- Job: links a drone cage's crown to three rods that spread down to a side bumper.
- Datum: axis of the hinge bolt, along y; x outboard, z up; mm.
- Crown lug: 12 wide, round end 11 across, centred on the datum; M3 x 40 bolt with a 4 mm locknut.
- Rods: three 4 mm carbon tubes, bonded. Their axes meet at (-2, 0, -3) and aim at (92, 0, -96) and (92, ±195, -96). Each rod starts 16 from the meeting point.
- Load: a 100 N sideways knock on the bumper puts up to 141 N along the middle rod.
- Wet; stones may strike it.
- 80 a year.

The outer rods diverge by 56 degrees from the middle one, which makes drilling from solid slow and moulding costly for 80 pieces. I sinter it in PA12, with the bores at their true angles.

Two eyes straddle the crown's lug with 0.25 mm play each side. They measure 35 mm over their outer faces, so bolt and 4 mm nut use 39 of the 40 mm. Under 141 N the bolt bears on two eyes 11.25 mm long: 141 / (2 x 11.25 x 3) = 2.1 MPa. The pin also lets the fan settle to the rods' slope before the epoxy cures.

Each socket is 10 mm across with a 4.3 mm bore, 16 mm deep, so its bond sees 141 / (π x 4 x 16) = 0.7 MPa. Webs 4.5 mm thick join neighbouring sockets against bending. Material round the lug is cut back by 0.4 mm. The bolt's head and nut sit on the eyes' flat outer faces, with no recess: the outer sockets stay 7 mm from the bolt's axis there, so the program's 10 mm round cuts meet no material.

The part in CadQuery (millimetres):

```python
"""Side fan."""

import cadquery as cq

Y = cq.Vector(0, 1, 0)
O = cq.Vector(0, 0, 0)
M3_CLEAR = 3.4
LEAD_IN = 0.5
ROD_BORE = 4.3
SOCKET_D = 9
SEAT = 16
CROWN_R = 169
CROWN_Z = 293
PIN, LUG_W, EYE_R, EYE_OUT, EYE_PLAY = cq.Vector(12, 0, -7), 12, 5.5, 17.5, 0.25  # hinge pin of a node, from its centre
EYE_SEAMS = (10, 14)  # grooves round the eyes, from the middle of the pin
BUMPER_X = 273
BUMPER_Z = 190
SLEEVE_Y = 195
SIDE_APEX = cq.Vector(179, 0, 283)
SIDE_FAN_SEAT = 16


def heading(start, end):
    return (end - start).normalized()


SIDE_NODE = cq.Vector(CROWN_R, 0, CROWN_Z)
BUMPER_MID = cq.Vector(BUMPER_X, 0, BUMPER_Z)


def barrel(start, way, d, a, b):
    """A cylinder on the line through start, from a to b along way."""
    return cq.Workplane(cq.Plane(start + way * a, normal=way)).circle(d / 2).extrude(b - a)


def taper(start, way, d0, d1, a, b):
    return cq.Solid.makeCone(d0 / 2, d1 / 2, b - a, start + way * a, way)


def socket(start, way, a, b, d=SOCKET_D):
    """The outside of a socket, with a chamfered mouth at b."""
    return barrel(start, way, d, a, b - 0.8).union(taper(start, way, d, d - 1.6, b - 0.8, b))


def bore(start, way, a, b, d=ROD_BORE):
    """A bore with a lead-in at its mouth b."""
    return barrel(start, way, d, a, b).union(taper(start, way, d, d + 2 * LEAD_IN, b - LEAD_IN, b))


def web(apex, a, b, start, end, thick):
    """A flat web between the lines from apex along a and b."""
    plane = cq.Plane(apex, xDir=a, normal=a.cross(b))
    corners = [apex + a * start, apex + a * end, apex + b * end, apex + b * start]
    return (
        cq.Workplane(plane)
        .polyline([plane.toLocalCoords(corner) for corner in corners])
        .close()
        .extrude(thick / 2, both=True)
    )


def fan(apex, ends, seat, pin_way, lug_way):
    """Rod sockets that spread from apex, with eyes on the node's pin, which is the origin."""
    ways, mouth = [heading(apex, end) for end in ends], seat + SEAT

    part = barrel(O, pin_way, 2 * EYE_R, -EYE_OUT, EYE_OUT)
    for s in (-1, 1):
        for seam in EYE_SEAMS:
            part = part.cut(cq.Solid.makeTorus(EYE_R + 0.1, 0.7, pin_way * (s * seam), pin_way))

    for way in ways:
        part = part.union(socket(apex, way, 7, mouth, SOCKET_D + 1))
    for a, b in zip(ways, ways[1:]):
        part = part.union(web(apex, a, b, seat - 4, mouth - 1.5, 4.5))

    # room for the node's lug between the eyes
    lug_d = 2 * EYE_R + 0.8
    lug = (
        cq.Workplane(cq.Plane(lug_way * -10, xDir=lug_way, normal=pin_way))
        .slot2D(20 + lug_d, lug_d)
        .extrude(LUG_W / 2 + EYE_PLAY, both=True)
    )
    part = part.cut(lug)

    for s in (-1, 1):
        part = part.cut(barrel(O, pin_way * s, 2 * EYE_R - 1, EYE_OUT, EYE_OUT + 12))
    part = part.cut(barrel(O, pin_way, M3_CLEAR, -EYE_OUT, EYE_OUT))
    for way in ways:
        part = part.cut(bore(apex, way, seat, mouth))
    return part


pin = SIDE_NODE + PIN

result = fan(
    SIDE_APEX - pin,
    [BUMPER_MID + Y * (s * SLEEVE_Y) - pin for s in (-1, 0, 1)],
    SIDE_FAN_SEAT,
    Y,
    PIN.normalized(),
)
```
